A robot vacuum's floor roller is driven by a row of gears, and this one bridges the gap in the middle. Heights count from the lower of two thrust faces, which stand 10.5 mm apart.

- It turns on a fixed 2 mm steel pin between those faces.
- Driver: acetal, 12 teeth, shift +0.3, 15.4 mm away, from 5.4 to 10.3 mm.
- Driven: acetal, 32 teeth, shift +0.3, 22.4 mm away, from 5.8 to 10 mm, at the same speed as this gear.
- Both are module 0.7, 20 degrees.
- A larger wheel on the driver's shaft turns from 1.6 to 5.4 mm and comes within 3.1 mm of this gear's axis.
- 0.07 N m at 1,200 rpm; 0.25 N m in a jam.
- Greased, closed case; 30,000 a year.

Equal speed with the driven gear means 32 teeth, and a shift of -0.3 suits both partners at the given distances. Both partners are acetal, so this gear is injection-moulded in PA6, because unlike plastics wear each other less.

Each tooth is bent one way by the driver and the other way by the driven gear. In a jam it carries 0.25 / 0.0112 = 22 N on a 4.2 mm face. The negative shift and the backlash make the tooth thin: with sharp roots it would be only 1.07 mm thick there, the form factor 0.19 and the stress about 40 MPa with the load at the tip. Moist PA6 yields at about 45 MPa, and sharp corners would raise the stress further and start cracks, so the teeth would have no safe margin in a jam. Their roots therefore have a radius of 0.2 mm. It lifts the form factor to 0.22 and brings the stress down to 22 / (4.2 x 0.7 x 0.22) = 34 MPa, which leaves a factor of 1.3 to the yield. A second pair of teeth also shares the load when it is at the tip. The radius ends below the part of the flank that the partners touch.

The teeth sit high on the pin, and a gear that short would wobble. A hub 5 mm across therefore runs down past the larger wheel, with over 0.5 mm to spare. It makes the bore 10.1 mm long and leaves 0.4 mm of end play.

A recess 2.4 mm deep leaves a 1.8 mm web. The gate sits in it, below the thrust face. The 2.1 mm bore turns freely on the pin.

CAD program (CadQuery, mm):

```python
"""Roller idler. The lower thrust face lies at z = 2.9, and the gear is drawn in the middle of its end play."""

import math
import cadquery as cq

DRAFT = 1


def step(start, length, angle):
    return start[0] + length * math.cos(math.radians(angle)), start[1] + length * math.sin(math.radians(angle))


SHIFT = 0.3
BACKLASH = 0.14
PIN_D = 2
MIDDLE_M = 0.7
ROLLER_TEETH = 32
NEAR = (3.1, 8.3)
FAR = (8.7, 13.2)


def teeth(module, count, shift, start, end, root_r):
    """Involute teeth of 20 degrees, the first on +x."""
    angle = math.radians(20)
    pitch = module * count / 2
    base, tip, root = pitch * math.cos(angle), pitch + module * (1 + shift), pitch - module * (1.25 - shift)
    middle = (base + tip) / 2

    def involute(a):
        return math.tan(a) - a

    def half(r):
        return math.degrees((math.pi / 2 + 2 * shift * math.tan(angle) - BACKLASH) / count + involute(angle) - involute(math.acos(min(base / r, 1))))

    def point(r, way, tooth):
        return step((0, 0), r, 360 * tooth / count + way * half(r))

    outline = cq.Workplane("XY", origin=(0, 0, start)).moveTo(*point(base, -1, 0))
    for k in range(count):
        outline = (
            outline.threePointArc(point(middle, -1, k), point(tip, -1, k))
            .lineTo(*point(tip, 1, k))
            .threePointArc(point(middle, 1, k), point(base, 1, k))
            .lineTo(*point(root, 1, k))
            .lineTo(*point(root, -1, k + 1))
            .lineTo(*point(base, -1, k + 1))
        )
    return (
        outline.close()
        .extrude(end - start)
        .edges("|Z")
        .filter(lambda e: math.hypot(e.Center().x, e.Center().y) < root + 0.05)  # the innermost corners, two to a gap
        .fillet(root_r)
    )


def turned(*points):
    """The profile of (radius, z) points, revolved about the z axis."""
    return cq.Workplane("XZ").polyline(points).close().revolve(360, (0, 0), (0, 1))


GEAR_BORE = PIN_D + 0.1
ROOT_R = 0.2  # at the roots of the teeth, which are bent both ways

top, floor = FAR[1] - 0.3, FAR[0] + 1.8
lean = (top - floor) * math.tan(math.radians(3))
rim_r, hub_r = (MIDDLE_M * ROLLER_TEETH - 6) / 2, 5.4 / 2
recess = turned((hub_r, top), (rim_r, top), (rim_r - lean, floor), (hub_r + lean, floor))

end_r = 5 / 2 - (FAR[0] - NEAR[0]) * math.tan(math.radians(DRAFT))
hub = turned((0, NEAR[0]), (end_r, NEAR[0]), (5 / 2, FAR[0]), (5 / 2, FAR[1]), (0, FAR[1]))

result = (
    teeth(MIDDLE_M, ROLLER_TEETH, -SHIFT, FAR[0], top, ROOT_R)
    .cut(recess)
    .union(hub)
    .faces(">Z")
    .workplane(origin=(0, 0, FAR[1]))
    .hole(GEAR_BORE)
)
```
